The left front arm of a folding quadcopter holds a motor out in flight and swings 127° about a vertical 4 mm pin to lie along the body. From the pin's axis, with z measured up from the root's lower face, the motor's 19 mm base sits at y 128, z 15, on three M2 screws on a 12 mm circle, and a landing leg closes the arm below it. At the root, a 14.1 mm spigot enters 1.8 mm from below, the space ends at z 13.5 less a 0.5 mm shim, and an 11.1 mm cam with two 1.3 mm lobes presses up with 32 N to hold the arm against fixed stops 7.4 mm beside its centreline. The rotor lifts with up to 4 N and twists back with 0.055 N m. Six leads up to 0.9 mm thick must reach the root, past a 60 × 7.6 mm lamp board centred at y 63 that shines out on both sides. Hard landings are normal; 50,000 are needed a year.

Lift bends the arm with 4 × 128 = 512 N mm at the hinge, and landings add knocks, so I choose PC-ABS for toughness and injection mould it.

The arm is a channel with 1.2 mm walls, open below. One core forms the channel, the root and the motor cup's underside, and the leads are laid in from the open side. Left open, it is soft in twist: near the root it has only (13 + 2 × 12) × 1.2³ / 3 = 21 mm⁴, and a sideways landing on the leg's foot, 37 mm below the root's lower face, would wring it. So a separate cover must be bonded to both walls before the arm flies. That makes a box of about 13 × 12 mm with 4 × 156² × 1.2 / 50 = 2,300 mm⁴, some hundred times as stiff.

The root is an inverted cup, 16.8 mm across and 13 mm high, which leaves room for the shim. Its mouth is 14.4 mm, 0.3 mm over the spigot. Two lobes under its ceiling meet the cam, and arched notches let the leads out.

The beam climbs from 12.8 mm high near the root to 18.2 mm at the motor's seat. There a 19.3 mm recess, 3.5 mm deep, centres the motor on a 1.5 mm floor. Openings 60 mm long in both walls let the lamps shine out. Left empty, they would open the box again, so the cover must carry a translucent strip that fills each one and is bonded to the wall along its edges.

The part in CadQuery (millimetres):

```python
"""Front arm left."""

import math
import cadquery as cq

SIDES = (1, -1)
CORNER_R = 0.6
RAIL_R = 0.4
PILOT = 1.6
CLEAR = 2.3
BOSS = 4.2
FRONT_HINGE, FRONT_MOTOR, FRONT_FOLD = (31, 42), (35.8, 170), 127
ROOT_D = 16.8
ROOT_H = 13
ROOT_BORE, ROOT_CEILING = 14.4, 11.4
PIN_D = 4
CAM_D = 11.1
LOBE_R = 3.3
LOBE_H = 1.3
LOBE_TIP = 6
LOBE_RAMP = 20
LOBE_LIFT = 0.6
LEAD_NOTCH = 118
LEAD_X = -3.5
ROOT_END = 9.5
ARM_HALF, ARM_WALL, CUP_D, CUP_DEPTH, CUP_FLOOR = 7.4, 1.2, 22.3, 3.5, 1.5
FRONT = dict(hinge=FRONT_HINGE, motor=FRONT_MOTOR, fold=FRONT_FOLD, cup=18.5, lens=63, lamp=3, screws=54,
             rows=[(0, ARM_HALF, 12.8, 12.2, 0.6, 12.2, 0.6), (37, ARM_HALF, 12.8, 12.2, 0.6, 11.6, 12), (57, ARM_HALF, 16.8, 13.4, 7.5, 11.6, 5.5),
                   (66, ARM_HALF, 17, 13.9, 6, 16.2, 0.8), (104, ARM_HALF, 17, 16.2, 0.8, 16.2, 0.8), (125, 10.4, 18.2, 17.6, 0.6, 17.6, 0.6)])
LENS_L, LENS_H, LAMP_HOLES, LAMP_BOARD = 60, 4.6, 48, (60, 7.6, 0.8)
ARM_SEAM = 102
LEG_KEY = 5
LEG_KEY_HALF = 5.35
BASE_D = 19
MOTOR_PCD = 12


def polar(r, angle, about=(0, 0)):
    return about[0] + r * math.cos(math.radians(angle)), about[1] + r * math.sin(math.radians(angle))


def tan(angle):
    return math.tan(math.radians(angle))


def across(points, half=70):
    """A side view (y, z) drawn right across the body."""
    return cq.Workplane("YZ").polyline(points).close().extrude(half, both=True)


def turned(*levels, at=(0, 0)):
    """A round solid through levels (height, diameter)."""
    section = [(0, levels[0][0]), *((d / 2, z) for z, d in levels), (0, levels[-1][0])]
    return (
        cq.Workplane("XZ")
        .polyline(section)
        .close()
        .revolve(360, (0, 0, 0), (0, 1, 0))
        .rotate((0, 0, 0), (0, 0, 1), 17)
        .translate((*at, 0))
    )


def cone(d, start, end, draft=1, at=(0, 0)):
    return turned((start, d), (end, d - 2 * abs(end - start) * tan(draft)), at=at)


def beam(wall=0):
    """The faceted beam from root to cup, or the channel in it."""
    rows = FRONT["rows"]
    last = len(rows) - 1
    sections = []
    for k, (y, half, top, outer_z, outer_w, inner_z, inner_w) in enumerate(rows):
        if wall and k == 0:
            y = ROOT_END
        if wall and k == last:
            y, half, top, outer_z, inner_z = y - 8.4, half - 1.3, top - 0.5, outer_z - 0.5, inner_z - 0.5
        side, share = lambda z: half - wall - z * tan(1), 1 - wall / half
        low, top, outer_z, inner_z = -4 - wall, top - 1.1 * wall, outer_z - 1.1 * wall, inner_z - 1.1 * wall
        points = [
            (-side(low), low),
            (side(low), low),
            (side(outer_z), outer_z),
            (side(outer_z) - outer_w * share, top),
            (inner_w * share - side(inner_z), top),
            (-side(inner_z), inner_z),
        ]
        lean = {0: 1, last: -1}.get(k, 0) * tan(1) if wall else 0
        section = cq.Wire.makePolygon([cq.Vector(x, y + lean * z, z) for x, z in points], close=True)
        if wall == ARM_WALL:
            face = cq.Face.makeFromWires(section)
            section = face.fillet2D(CORNER_R, [corner for corner in face.Vertices() if corner.Z > 0]).outerWire()
        sections.append(section)
    return cq.Workplane(obj=cq.Solid.makeLoft(sections, True))


def notch(half, y0, y1, z):
    """A pocket with round corners, from z down to the open side."""
    def section(grow):
        return cq.Sketch().rect(2 * (half + grow), y1 - y0 + 2 * grow).vertices().fillet(0.8 + grow)
    mouth = section((z + 5) * tan(3)).moved(cq.Location(cq.Vector(0, 0, -5 - z)))
    return cq.Workplane("XY", origin=(0, (y0 + y1) / 2, z)).placeSketch(section(0), mouth).loft(ruled=True)


def arch(half, y0, y1):
    """An arched way along Y."""
    corners = [(half, 7.6), (half + 0.7, -5), (-half - 0.7, -5), (-half, 7.6), (half, 7.6)]
    return (
        cq.Workplane("XZ", origin=(0, y0, 0))
        .sketch()
        .polygon(corners)
        .vertices(">Y")
        .fillet(0.9 * half)
        .finalize()
        .extrude(y0 - y1)
    )


def lobe(tip, start, end):
    """A lobe of a face cam about +Y, with a helical ramp on each side; tip is half its angle at the crest."""
    def sector(half, z):
        inner, outer = ([polar(r, 90 + k * half) for k in (-1, 0, 1)] for r in (LOBE_R, CAM_D / 2 - 0.1))
        return (
            cq.Workplane("XY", origin=(0, 0, z))
            .moveTo(*outer[0])
            .threePointArc(outer[1], outer[2])
            .lineTo(*inner[2])
            .threePointArc(inner[1], inner[0])
            .close()
            .val()
        )
    return cq.Workplane(obj=cq.Solid.makeLoft([sector(tip + LOBE_RAMP, start), sector(tip, end)], True))


end, top = math.dist(FRONT["hinge"], FRONT["motor"]), FRONT["cup"]
ceiling = top - CUP_DEPTH - CUP_FLOOR
lamp_screws = [(0, FRONT["lens"] + side * LAMP_HOLES / 2) for side in SIDES]
motor_screws = [polar(MOTOR_PCD / 2, FRONT["screws"] + turn, (0, end)) for turn in (60, 180, 300)]

part = (
    turned((-4, ROOT_D + 0.14), (ROOT_H - 0.5, ROOT_D - 0.44), (ROOT_H, ROOT_D - 1.4))
    .union(beam())
    .union(cone(CUP_D, top, -4.5, -0.8, (0, end)))
)

# What the lower half of the mould forms: root, channel, cup, the ways for the leads and the notch for a leg
channel = beam(ARM_WALL).faces(">Y").edges("not <Z").fillet(RAIL_R)
part = (
    part.cut(cone(ROOT_BORE - 0.4, ROOT_CEILING, -5, -1).edges(">Z").fillet(CORNER_R))
    .cut(channel)
    .cut(cone(CUP_D - 2.5, ceiling, -5, -0.8, (0, end)).edges(">Z").fillet(CORNER_R))
    # The root's two notches are arched, since the stop's force passes over them
    .cut(arch(1.1, 4, ROOT_END + 2).translate((LEAD_X, 0, 0)))
    .cut(arch(2.6, 5, 10).rotate((0, 0, 0), (0, 0, 1), LEAD_NOTCH))
    .cut(notch(3, end - 14, end - 8, top - 1.9))
    .cut(
        notch(LEG_KEY_HALF + 0.05, 6, 14, LEG_KEY + 0.1)
        .rotate((0, 0, 0), (0, 0, 1), FRONT["screws"] - 90)
        .translate((0, end, 0))
    )
)

# The level underside, the notch for the lens and the seam around the beam
y0, y1 = FRONT["lens"] - LENS_L / 2, FRONT["lens"] + LENS_L / 2
seam = across([(ARM_SEAM - 0.2, -3), (ARM_SEAM + 0.2, -3), (ARM_SEAM + 0.45, 20), (ARM_SEAM - 0.45, 20)])
part = (
    part.cut(cq.Workplane("XY", origin=(0, end / 2, -15)).box(80, end + 60, 30))
    .cut(across([(y0 - 0.5, -6), (y1 + 0.5, -6), (y1, LENS_H), (y0, LENS_H)], half=30))
    .cut(seam.cut(beam(0.25)))
)

# Motor seat
part = (
    part.cut(cone(BASE_D + 0.3, top - CUP_DEPTH, top + 1, -1, (0, end)).edges("<Z").fillet(CORNER_R))
    .cut(cq.Workplane("XY", origin=(0, end, top - 6)).circle(5.5 / 2).extrude(6))
    .cut(cq.Workplane("XY", origin=(0, 0, top - 6)).pushPoints(motor_screws).circle(CLEAR / 2).extrude(6))
)

# Lobes that snap the arm to either stop, and the bore for the pin
crest = FRONT["fold"] / 2 - LOBE_TIP - LOBE_RAMP * (1 - LOBE_LIFT / LOBE_H)
cam = lobe(crest, ROOT_CEILING, ROOT_CEILING - LOBE_H)
part = (
    part.union(cam)
    .union(cam.rotate((0, 0, 0), (0, 0, 1), 180))
    .cut(turned((ROOT_CEILING - 0.1, PIN_D + 0.7), (ROOT_CEILING + 0.3, PIN_D + 0.2), (ROOT_H + 1, PIN_D + 0.2)))
)

# Bosses for the lamp board and the cover
seat = FRONT["lamp"] + LAMP_BOARD[2]
for at in lamp_screws:
    part = part.union(cone(BOSS - 0.2, seat, 20, -0.7, at).intersect(beam(ARM_WALL / 2)))
# Blind holes for thread-forming screws
for at in lamp_screws:
    part = part.cut(cone(PILOT - 0.05, seat + 4.6, seat - 1, -0.5, at))

result = part
```
